This part closes the top of a router's vertical axis. The datum is the lead screw's axis at the part's underside: x sideways, y to the rear, z up.

- Lead screw: a 608 bearing (22 x 7 mm), flush with z = 0, pushed up with at most 400 N. Its shoulder bore may be 20 mm at most.
- Two 8 mm guide rods end 7 to 8 mm above z = 0 at x = ±35, y = 0, and are locked from the front.
- A 9 mm plate, 88 mm wide, meets the underside at y = 11.5 to 20.5, with screw holes at x = ±18 and ±36.
- A NEMA 17 motor hangs at y = 43.5, its face at z = 7. Its pinion starts at z = 13.
- Another motor stands behind y = 65.5.
- The slide's post, 12.8 mm wide at x = -21, y = 5 to 10.5, stops against this part at z = 2.4. The limit switch on the post's front, as wide and reaching to y = -0.8, is tripped by the same face.
- With the slide at the top, the spindle's belt stands in front of this part, at y = -13.9 in the middle and -12.8 at x = 44, and the spindle motor's mount beside it, from x = 46.5.

20 a year.

Twenty a year, with seats, ribs and pockets in one piece, suit filament printing. I use PETG and print it on its flat top face, so that the layers run round the pressed bearing. The bearing and rod seats are then bored.

The body is 88 mm wide and 11 mm thick. The bearing sits in a 21.9 mm seat, 7 mm deep, under a flat shoulder with a 19 mm bore. At 400 N the shoulder's 93 mm² carry 4.3 MPa. In front, the wall round the bearing reaches y = -12.6, 1.3 mm clear of the spindle's belt.

The rods enter 8 mm sockets. A screw from the front locks each, through a thin nut in a 2 mm slot.

Behind the plate a 4 mm shelf carries the motor, with its underside at z = 7 and a 3 mm rib along each side. It ends at y = 64.5, 1 mm clear of the other motor. The motor's screws are countersunk, so the pinion turns 2 mm above the top face. A pocket 2.4 mm deep receives the slide's post and its switch.

The part in CadQuery (millimetres):

```python
"""Carriage head."""

import cadquery as cq

CLEAR_M3 = 3.4
HEAD_ROOM = 6.4  # counterbore for an M3 or 2.9 mm head
NUTS = {3: (5.5, 2.4), 4: (7, 3.2), 5: (8, 4.7)}  # ISO 4032: across flats, height
NUT_PLAY = 0.2
LEAD_IN = 0.5
THIN_NUT_SLOT = 2  # for an ISO 4035 M3 nut, which is up to 1.8 high
PRESS = 0.1
REAMED = 0.02
MOTOR_W = 42
MOTOR_HOLES = 31
MOTOR_PILOT = 22
MOTOR_SCREWS = [(u * MOTOR_HOLES / 2, v * MOTOR_HOLES / 2) for u in (-1, 1) for v in (-1, 1)]
LM8 = (8, 15, 24)
SHOULDER_D = 19  # the bore of the shoulder behind a 608, which asks for 20 at most
BEARING_608 = (8, 12.5, 13.1, 22, 7)
TRUSS_Y = 60
CARRIAGE_W = 88
PLATE_T = 9
PLATE_BACK = -33.5
HEAD_Z = 963
HEAD_T = 11
SHELF_T = 4
LEDGE = 11
SCREW_Y, Z_ROD_X, Z_RANGE = 6, 35, (-11, 42)  # Z_RANGE is the slide's travel, down and up
PLATE_Y = TRUSS_Y + PLATE_BACK - PLATE_T / 2 - SCREW_Y  # the plate's middle, behind the lead screw
PLATE_SCREW_XS, Z_SOCKET, LOCK_SINK, LOCK_Z, LOCK_NUT_Y = (-36, -18, 18, 36), 8, 2.5, 5, -6.7
GEAR_MODULE = 1.5
WHEEL_TEETH = 46
PINION_TEETH = 12
GEAR_CENTRES = GEAR_MODULE * (WHEEL_TEETH + PINION_TEETH) / 2
SLIDE_Z = 848
BLOCK_R = 10.5
SWITCH_SIZE = (12.8, 6.5, 5.8)
SWITCH_REACH = 6
TOP_SWITCH_X = -21
TOP_SWITCH_Z = 69.4
Z = cq.Vector(0, 0, 1)
BOTH = (-1, 1)


def span(size, middle=0):
    return middle - size / 2, middle + size / 2


def block(x, y, z):
    """A box between two values on each axis."""
    size = [b - a for a, b in (x, y, z)]
    return cq.Workplane("XY", origin=(x[0], y[0], z[0])).box(*size, centered=False)


def holes(d, depth, points, plane="XY", origin=(0, 0, 0)):
    return cq.Workplane(plane, origin=origin).pushPoints(points).circle(d / 2).extrude(depth)


def countersinks(d, along, z, points):
    cones = [cq.Solid.makeCone(d / 2, 0.5, d / 2 - 0.5, cq.Vector(x, y, z), along) for x, y in points]
    return cq.Compound.makeCompound(cones)


def rod_ledge(head, thickness):
    """From the face at z = 0: the sockets of the Z rods, with slots for their lock screws' nuts, a 608 seat and the plate's screws."""
    rods = [(s * Z_ROD_X, 0) for s in BOTH]
    locks = [(s * Z_ROD_X, LOCK_Z) for s in BOTH]
    plate_screws = [(x, PLATE_Y) for x in PLATE_SCREW_XS]
    rod_d, bearing_d = LM8[0] + REAMED, BEARING_608[3] - PRESS
    front = (0, -LEDGE, 0)

    head = (
        head.union(cq.Workplane("XY").circle((BEARING_608[3] + 3.2) / 2).extrude(thickness))
        .cut(holes(rod_d, Z_SOCKET, rods))
        .cut(countersinks(rod_d + 2 * LEAD_IN, Z, 0, rods))
        .cut(holes(HEAD_ROOM, -LOCK_SINK, locks, "XZ", front))
        .cut(holes(3.2, -LEDGE, locks, "XZ", front))
    )
    for x, z in locks:
        head = head.cut(
            block(span(NUTS[3][0] + NUT_PLAY, x), (LOCK_NUT_Y, LOCK_NUT_Y + THIN_NUT_SLOT), (z - 3.3, thickness))
        )
    return (
        head.cut(holes(bearing_d, BEARING_608[4], [(0, 0)]))
        .cut(countersinks(bearing_d + 2 * LEAD_IN, Z, 0, [(0, 0)]))
        .cut(holes(SHOULDER_D, thickness, [(0, 0)]))
        .cut(holes(3.2, thickness, plate_screws))
        .cut(countersinks(6.2, -Z, thickness, plate_screws))
    )


def make_carriage_head():
    """It holds the Z rods' upper ends; the Z motor hangs from its shelf"""
    back, rib = PLATE_Y + PLATE_T / 2, MOTOR_W / 2 + 0.5
    tail, screws = GEAR_CENTRES + MOTOR_W / 2, [(u, GEAR_CENTRES + v) for u, v in MOTOR_SCREWS]
    trip = SLIDE_Z + TOP_SWITCH_Z + SWITCH_REACH + Z_RANGE[1] - HEAD_Z
    shelf_z = HEAD_T - SHELF_T

    head = block(span(CARRIAGE_W), (-LEDGE, back), (0, HEAD_T)).edges("|Z and <Y").fillet(3)
    head = head.union(block(span(2 * rib), (back, tail), (shelf_z, HEAD_T)))
    for x in (rib, -rib - 3):
        head = head.union(
            cq.Workplane("YZ", origin=(x, 0, 0))
            .polyline([(back, 0), (tail, shelf_z), (tail, HEAD_T), (back, HEAD_T)])
            .close()
            .extrude(3)
        )
    head = head.cut(block(span(SWITCH_SIZE[0] + 2, TOP_SWITCH_X), (-2, BLOCK_R + 1), (0, trip)))
    head = rod_ledge(head, HEAD_T)
    return (
        head.cut(holes(MOTOR_PILOT + 0.4, SHELF_T, [(0, GEAR_CENTRES)], origin=(0, 0, shelf_z)))
        .cut(holes(CLEAR_M3, SHELF_T, screws, origin=(0, 0, shelf_z)))
        .cut(countersinks(6.8, -Z, HEAD_T, screws))
    )


result = make_carriage_head()
```
